Design the white light trim of a small drone: it glows across the nose and frames a panel on top. Datum: hull seam plane, midplane, nose face, y aft.

- Nose opening: 40.2 mm wide at the seam. LEDs shine forward from 5.6 behind the face. A 4.2 mm round boss stands in the opening, 1.8 below the seam. The opening's lower rim lies 3.1 below the seam and, from 11 either side of the midplane, rises to 2.95 below it at 9 and 1.6 below it where it meets the boss.
- Top opening in the 1.1 mm ABS hull skin: up to 22.8 wide, to y 67.6. The skin peaks 8.1 above the seam.
- ABS studs, 1.6 mm, from the skin: (±13, 10), (±13, 34), (±12.8, 46), (±9.8, 62). From the panel: (0, 10), (0, 53). All are headed over hot, 5.0 above the seam.
- Panel: up to 17.2 wide, y 2.3 to 58.5, flush with the skin.
- Button at (0, 42.8): 9.3 mm flange with a flat 3.9 from centre, underside 5.75 above the seam, moving down 0.25; 2.1 mm stem.

Quantity: 100,000 a year.

The trim must scatter light, hold a button and survive hot staking. Milky polycarbonate does all three: it stays hard at the heat that softens ABS studs. Moulding nose and frame as one piece lets light run from the LEDs into the frame.

The nose plate is 1.25 mm thick, with 0.1 mm clearance in its opening and a notch round the boss. On top, a 1.05 mm plate lies under both skin and panel. Only the frame between them stands up to the outer surface, so both gaps are backed.

Ten 1.75 mm holes take the studs. Each has a flat 3.7 mm seat below, because the plate itself is curved and a stake needs a level face.

The button sits in a cup with a 9.7 mm bore and a matching flat, which stops it turning. The cup's floor is 5.3 mm above the seam, 0.45 below the flange, so 0.2 remains at full travel and the switch below gets the whole stroke.

CAD program (build123d, mm):

```python
"""Diffuser. The hull's seam plane lies at z = 39 and the nose face at y = -56."""

import math
from functools import cache
from build123d import *

CUT = Mode.SUBTRACT
KEEP = Mode.INTERSECT
LOW = (Align.CENTER, Align.CENTER, Align.MIN)
DRAFT, SLIGHT = math.tan(math.radians(1)), math.tan(math.radians(0.6))  # on walls; on ribs and bosses
WALL = 1.1
PLAY = 0.2  # between mouldings that run on each other
NOSE = -56
PARTING = 39
HULL = [(NOSE, 21.5, 46.3, 0.1, 34.5, 4.2), (-50, 22.4, 46.65, 0.15, 34.2, 4.3), (-43, 23.2, 46.9, 0.2, 32.6, 3.8), (-36, 23.7, 47.05, 0.25, 30.2, 2.2), (-30, 23.9, 47.1, 0.3, 29.7, 1.5),
        (-20, 24, 47.1, 0.35, 29.7, 1.5), (-8, 23.3, 47.05, 0.6, 29.7, 1.5), (12, 22.4, 46.85, 1, 29.7, 1.5), (32, 21.6, 46.3, 1, 29.7, 1.5), (56, 21, 45, 1, 29.7, 1.5)]
SHOULDER_ROUND, NOSE_RIM = 6.6, 1.4
BAND = [(9.8, NOSE - 1), (11.4, -38, 60), (11.2, -8.5, 6), (5.8, 11.6, 2)]
PANEL = [(7.1, -53.8, 2.2), (8.7, -36, 50), (8.6, -14, 5), (4, 2.6, 2)]
DIFFUSER, TRIM_PLATE = 1.3, 1.05
PORT_Z = 37.2
PORT_D = 4.2
LIP_HALF = 13
BUTTON_AT = (0, -13.2)
FLANGE_D = 9.3
FLANGE_FLAT = 3.9
STEM_D = 2
CUP_FLOOR = 44.3
STAKE_SEAT = 44
STUD_D = 1.6
TRIM_STUDS, PANEL_STUDS = [(13, -46), (13, -22), (12.8, -10), (9.8, 6)], [(0, -46), (0, -3)]


def pair(x, y, *rest):
    """A point and its twin across the middle plane."""
    return [(x, y, *rest), (-x, y, *rest)]


def both(half):
    """A symmetric outline from its +x half."""
    return [*half, *[(-p[0], *p[1:]) for p in half[::-1] if p[0]]]


def oblong(x0, x1, y0, y1, r=0):
    return [(x0, y0, r), (x1, y0, r), (x1, y1, r), (x0, y1, r)]


def outline(points, z=0.0, inset=0.0):
    """A closed wire at height z through corners (x, y) or (x, y, radius), moved in by inset."""
    if sum(a[0] * b[1] - a[1] * b[0] for a, b in zip(points, [*points[1:], points[0]])) < 0:
        points = points[::-1]
    runs = []
    for before, p, after in zip([points[-1], *points], points, [*points[1:], points[0]]):
        u, v = (Vector(*p[:2]) - Vector(*before[:2])).normalized(), (Vector(*after[:2]) - Vector(*p[:2])).normalized()
        corner = Vector(p[0], p[1], z) + Vector(-u.Y - v.Y, u.X + v.X) * (inset / (1 + u.dot(v)))
        if len(p) > 2 and p[2]:
            half, r = math.acos(u.dot(v)) / 2, max(p[2] - math.copysign(1, u.cross(v).Z) * inset, 0.2)
            runs.append([corner - u * r * math.tan(half), corner + (v - u).normalized() * (r / math.cos(half) - r), corner + v * r * math.tan(half)])
        else:
            runs.append([corner])
    edges = []
    for run, following in zip(runs, [*runs[1:], runs[0]]):
        if len(run) > 1:
            edges.append(Edge.make_three_point_arc(*run))
        edges.append(Edge.make_line(run[-1], following[0]))
    return Wire(edges)


def prism(points, *levels):
    """An outline raised through levels (z, inset)."""
    if len(levels) == 2 and levels[0][1] == levels[1][1]:
        return Solid.extrude(Face(outline(points, *levels[0])), (0, 0, levels[1][0] - levels[0][0]))
    return Solid.make_loft([outline(points, z, inset) for z, inset in levels], ruled=True)


def slab(points, z0, z1, inset=0.0):
    return prism(points, (z0, inset), (z1, inset))


def across(points, x0, x1):
    """An outline in (y, z), drawn along x."""
    return slab(points, x0, x1).moved(Location(Plane.YZ))


def lengthwise(points, y0, y1):
    """An outline in (x, z), drawn along y."""
    return slab(points, -y1, -y0).moved(Location(Plane.XZ))


def turned(*levels):
    """A round solid about z through levels (z, diameter)."""
    rim = [(0, 0, levels[0][0]), *[(d / 2, 0, z) for z, d in levels if d], (0, 0, levels[-1][0])]
    return Solid.revolve(Face(Wire.make_polygon(rim)), 360, Axis.Z)


def post(d, tip, root):
    """A boss of diameter d at its tip, or the pin for a hole, with its draft."""
    return turned((tip, d), (root, d + 2 * abs(root - tip) * SLIGHT))


def blended(rows, at):
    """The row at that station, on curves through the rows that never overshoot them."""
    rates = [[(v - u) / (b[0] - a[0]) for u, v in zip(a, b)] for a, b in zip(rows, rows[1:])]
    slopes = [rates[0], *([2 * p * q / (p + q) if p * q > 0 else 0 for p, q in zip(a, b)] for a, b in zip(rates, rates[1:])), rates[-1]]
    k = max([0, *(i for i, row in enumerate(rows[:-1]) if row[0] <= at)])
    h = rows[k + 1][0] - rows[k][0]
    t = (at - rows[k][0]) / h
    return [(1 + 2 * t) * (1 - t) ** 2 * a + t * (1 - t) ** 2 * h * p + t * t * (3 - 2 * t) * b + t * t * (t - 1) * h * q for a, b, p, q in zip(rows[k], rows[k + 1], slopes[k], slopes[k + 1])]


def depth_at(y, inset):
    """Walls thicken toward the rim of the nose."""
    return inset + (NOSE_RIM - WALL) * max(0, 1 - (y - NOSE) / 14) ** 2 * (inset > 0.8)


def crown_edges(y, inset):
    """The hull's section above the parting."""
    _, half, top, fall, *_ = blended(HULL, y)
    t = depth_at(y, inset)
    w, flat, edge = half - t, half - SHOULDER_ROUND, top - fall - t
    full = 0.7 - 0.09 * max(0, 1 - (y - NOSE) / 16) ** 2
    reach, rise = full * (w - flat), full * (edge - PARTING)
    corner = [(w, PARTING), (w - rise * 2 * DRAFT, PARTING + rise), (flat + reach, edge - reach * 2 * fall / flat), (flat, edge)]
    curves = [corner, [(flat, edge), (0, edge + 2 * fall), (-flat, edge)], [(-x, z) for x, z in corner[::-1]]]
    return [Edge.make_bezier(*[(x, y, z) for x, z in curve]) for curve in curves], w


def chin_edges(y, inset):
    """The section of nose and shoulders below the parting."""
    _, half, _, _, low, r = blended(HULL, y)
    t = depth_at(y, inset)
    w, z = half - t, low + t * math.hypot(1, blended(HULL, y + 0.5)[4] - blended(HULL, y - 0.5)[4])
    high = max(low + r, z + 0.3)
    side = w - (PARTING - high) * DRAFT
    flat = side - 1.4 * (high - z)
    corner = [(side, high), (side - 0.55 * (high - z) * DRAFT, high - 0.55 * (high - z)), (flat + 0.55 * (side - flat), z), (flat, z)]
    curves = [[(w, PARTING), corner[0]], corner, [(flat, z), (-flat, z)], [(-x, v) for x, v in corner[::-1]], [(-side, high), (-w, PARTING)]]
    return [Edge.make_bezier(*[(x, y, v) for x, v in curve]) for curve in curves], w


def closed(edges, w, y, z):
    corners = [(-w, y, PARTING), (-w, y, z), (w, y, z), (w, y, PARTING)]
    return Wire([*edges, *(Edge.make_line(a, b) for a, b in zip(corners, corners[1:]))])


@cache
def roof(inset):
    """All that lies under the hull's upper skin, or so far inside it."""
    return Solid.make_loft([closed(*crown_edges(y, inset), y, PARTING - 2) for y in range(NOSE - 2, 55, 8)])


def under_roof(x, y, inset):
    """The height of the upper skin over a point of its crown, less inset."""
    _, half, top, fall, *_ = blended(HULL, y)
    return top - fall * (x / (half - SHOULDER_ROUND)) ** 2 - depth_at(y, inset)


def lip_outline(more=0.0):
    """The rise of the nose's lower rim toward the port, in (x, z)."""
    rim = blended(HULL, NOSE)[4] + NOSE_RIM
    return both([(LIP_HALF + 2, rim - 0.8), (LIP_HALF + 2, rim - 0.2 + more), (LIP_HALF - 4, rim + 0.1 + more, 20), (0, PORT_Z + 0.6 + more, 8)])


def button_flange(low, high, more=0.0):
    """A disc with a flat that clocks it."""
    return turned((low, FLANGE_D + 4 * more), (high, FLANGE_D + 4 * more)) & slab(oblong(-9, 9, -9, FLANGE_FLAT + more), low, high)


@cache
def make_diffuser():
    """The nose diffuser and the band round the panel, one light guide."""
    gap, plate = 0.1, WALL + 0.1
    upper, lower = crown_edges(NOSE, WALL + gap)[0], chin_edges(NOSE, WALL + gap)[0]
    lean = (PARTING - 34) * SLIGHT
    with BuildPart() as trim:
        add(slab(both([(BAND[0][0] + 1.4, NOSE + 0.6), *[(x + 1.2, y + (y > 0) * 1.2, r) for x, y, r in BAND[1:]]]), PARTING + 3, 48))
        for x, y in TRIM_STUDS:
            with Locations(*pair(x, y, PARTING + 3)):
                Cylinder(2.1, 6, align=LOW)
        add(roof(plate), mode=KEEP)
        add(slab(both(BAND), PARTING + 3, 48, gap).cut(slab(both(PANEL), PARTING, 49)) & roof(0))
        add(roof(plate + TRIM_PLATE), mode=CUT)
        with BuildPart() as diffuser:
            extrude(Face(Wire([*upper, *lower])), amount=DIFFUSER + 0.2, dir=(0, 1, 0))
            add(across([(NOSE + DIFFUSER - lean, 34), (NOSE + DIFFUSER + 2 * lean, 49), (NOSE + 3, 49), (NOSE + 3, 34)], -25, 25), mode=CUT)
            add(lengthwise(lip_outline(gap), NOSE - 1, NOSE + 3), mode=CUT)
            add(lengthwise(oblong(-PORT_D / 2 - gap, PORT_D / 2 + gap, 30, PORT_Z), NOSE - 1, NOSE + 3), mode=CUT)
            with Locations((0, NOSE, PORT_Z)):
                Cylinder(PORT_D / 2 + gap, 6, rotation=(90, 0, 0), mode=CUT)
        add(across([(NOSE + 0.05 + lean, 34), (NOSE + 0.05, PARTING), (NOSE + 0.15, 45.8, 1), (NOSE + 1.5, 46.7), (NOSE + 1.6, 49), (20, 49), (20, 34)], -25, 25), mode=KEEP)
        # Flat seats under the stakes, and the cup that keeps the button under the panel
        for x, y in [*PANEL_STUDS, *(p for at in TRIM_STUDS for p in pair(*at))]:
            with Locations((x, y)):
                add(turned((STAKE_SEAT, 3.7), (under_roof(x, y, plate + 0.4), 3.7)))
                add(turned((43, STUD_D + 0.15), (48, STUD_D + 0.15)), mode=CUT)
        with Locations(BUTTON_AT):
            add(post(FLANGE_D + 2.3, CUP_FLOOR - WALL, under_roof(*BUTTON_AT, plate + 0.5)))
            add(button_flange(CUP_FLOOR, 48, PLAY / 2), mode=CUT)
            add(turned((43, STEM_D + 0.35), (CUP_FLOOR - 0.3, STEM_D + 0.35), (CUP_FLOOR, STEM_D + 0.95)), mode=CUT)
    return trim.part


result = make_diffuser()
```
